The insert closes the rear of an RJ45 jack, holds its eight springs and stops the plug. From the jack's face and the plug's underside, the housing's room at 1 mm back is 11.9 mm wide and -3 to 11.2 mm up, widens 0.5 degrees a side rearward, has rails below 0 and above 6.8 mm to 21 mm back, which draw apart rearward by the same taper, and side windows 3.5 to 6.5 mm up and 8.55 to 10.15 mm back; a circuit board lies at 23 mm, with 2.4 mm holes 9 mm up and 4.2 mm either side; the springs' shanks, 1.4 x 0.5 mm, alternate at 1.02 mm pitch between undersides 2.5 and 4.3 mm up, the leftmost from the front being a low one. The plug's body must stop at 8.7 mm under a 20 N push while its nose, up to 6.3 mm wide, runs on; it is soldered with the board, rated V-0, and made 2.4 million times a year.

A 2 mm plate at the rear takes the springs, in seats 0.04 mm narrower than their shanks. Because the shanks are wider than the pitch, the seats lie in two rows.

Two stops reach forward to 8.7 mm, with 6.4 mm or more between them for the nose. Each is at least 5.2 mm² in section, so 10 N gives about 2 MPa.

Above them, two arms 1.2 mm thick at the root carry barbs that snap into the housing's windows. A barb is pushed in by about 0.53 mm at 11.1 mm from the root: 1.5 × 1.2 × 0.53 / 11.1² = 0.8 % strain, which PBT-GF30 bears once. Crush ribs under the plate take up its play in the housing.

Two six-sided pegs, 2.6 mm over their corners, crush into the 2.4 mm holes and hold the jack for soldering. The part is moulded, and the stops and arms have the housing's taper.

CAD program (FreeCAD, mm):

```python
"""Jack insert. Holds the springs and is pegged to the board. Its stops and snap arms have the housing's taper, and sit between its rails without play."""

import FreeCAD as App
import Part
from FreeCAD import Vector
from math import cos, radians, sin, tan

DRAFT = 0.5
PLAY = 0.2
GRIP = 0.04
OPEN_W, OPEN_H, LATCH_SLOTS = 11.9, 6.8, ((6.3, 1.5), (4.06, 3))  # slots: width, depth under the plug
STOP_Z = 8.7
PINS = 8
PIN_PITCH = 1.02
JACK_D = 23
JACK_LEAD = 0.4
FACE_T = 1  # wall of the housing
ROOM_TOP = 11.2
ROOM_FLOOR = -LATCH_SLOTS[1][1]
ROOM_H = ROOM_TOP - ROOM_FLOOR
INSERT_T, CRUSH_R = 2, 0.5
INSERT_Z = JACK_D - INSERT_T
STOP_H, STOP_GAP, ARM_T, ARM_GAP = 2, 6.4, 1.2, 1  # the plug's nose passes between the stops
BARB = 0.45
BARB_W = 2.6
BARB_L = 1.2
BARB_Y = 5
PEG_D = 2.6
PEG_L = 3
PEG_AT = [(-4.2, 9), (4.2, 9)]
SPRING_T = 0.5
SPRING_SHANK = 1.4
ODD_Y, EVEN_Y = 2.5, 4.3  # undersides of the two staggered rows of tails


def row(count, pitch):
    """Evenly spaced places about 0."""
    return [(i - (count - 1) / 2) * pitch for i in range(count)]


def flare(depth):
    """How much draft widens a section over this depth."""
    return 2 * depth * tan(radians(DRAFT))


def slab(x, y, w, h):
    """A block as thick as the plate, centred on x, y."""
    return Part.makeBox(w, h, INSERT_T, Vector(x - w / 2, y - h / 2, INSERT_Z))


def peg(x, y):
    """A six-sided peg with a chamfered end."""
    corners = [
        Vector(x + PEG_D / 2 * cos(radians(a)), y + PEG_D / 2 * sin(radians(a)), JACK_D)
        for a in range(0, 360, 60)
    ]
    prism = Part.Face(Part.makePolygon(corners + corners[:1])).extrude(Vector(0, 0, PEG_L))
    end = [e for e in prism.Edges if e.CenterOfMass.z > JACK_D + PEG_L - 0.01]
    return prism.makeChamfer(JACK_LEAD, end)


def prong(x, y, w, h):
    """A bar from the plate to STOP_Z, w by h at the plate, that narrows toward the front."""
    length = INSERT_Z - STOP_Z
    tip_w, tip_h = w - flare(length), h - flare(length)
    bar = Part.makeWedge(
        -tip_w / 2, 0, -tip_h / 2, -h / 2, -w / 2,
        tip_w / 2, length, tip_h / 2, h / 2, w / 2,
    )
    bar.rotate(Vector(0, 0, 0), Vector(1, 0, 0), 90)
    bar.translate(Vector(x, y, STOP_Z))
    return bar


PIN_AT = {pin: (-x, (ODD_Y if pin % 2 else EVEN_Y) + SPRING_T / 2) for pin, x in enumerate(row(PINS, PIN_PITCH), 1)}

wider = flare(INSERT_Z - FACE_T)  # than the housing's room at the face
width = OPEN_W + wider - GRIP
side = width / 2

plate_h = ROOM_H + wider - PLAY
plate = slab(0, ROOM_TOP + wider / 2 - plate_h / 2, width, plate_h)
# crush ribs, which press the plate against the housing's roof
rib_y = ROOM_FLOOR - wider / 2 - GRIP + CRUSH_R
ribs = [
    Part.makeCylinder(CRUSH_R, INSERT_T, Vector(x, rib_y, INSERT_Z))
    for x in (-STOP_GAP / 2, STOP_GAP / 2)
]
shanks = [slab(x, y, SPRING_SHANK - GRIP, SPRING_T) for x, y in PIN_AT.values()]
# pegs, whose six corners crush in the board's holes
pegs = [peg(x, y) for x, y in PEG_AT]
body = plate.multiFuse(ribs).cut(shanks).multiFuse(pegs)

# two stops, which also meet a narrower telephone plug, and two arms
bottom = -(wider - GRIP) / 2
top = OPEN_H + (wider - GRIP) / 2
stop_w = side - STOP_GAP / 2
stop_x, stop_y = side - stop_w / 2, (bottom + STOP_H) / 2
stops = [prong(x, stop_y, stop_w, STOP_H - bottom) for x in (-stop_x, stop_x)]
arm_bottom = STOP_H + ARM_GAP
arm_x, arm_y = side - ARM_T / 2, (arm_bottom + top) / 2
arms = [prong(x, arm_y, ARM_T, top - arm_bottom) for x in (-arm_x, arm_x)]

outline = [
    Vector(x, BARB_Y - BARB_W / 2, z)
    for x, z in [
        (side - ARM_T / 2, STOP_Z),
        (side - PLAY, STOP_Z),
        (side + BARB, STOP_Z + BARB_L - PLAY),
        (side + BARB, STOP_Z + BARB_L),
        (side - ARM_T / 2, STOP_Z + BARB_L),
    ]
]
barb = Part.Face(Part.makePolygon(outline + outline[:1])).extrude(Vector(0, BARB_W, 0))
barbs = [barb, barb.mirror(Vector(0, 0, 0), Vector(1, 0, 0))]

result = body.multiFuse(stops + arms + barbs).removeSplitter()
Part.show(result)
```
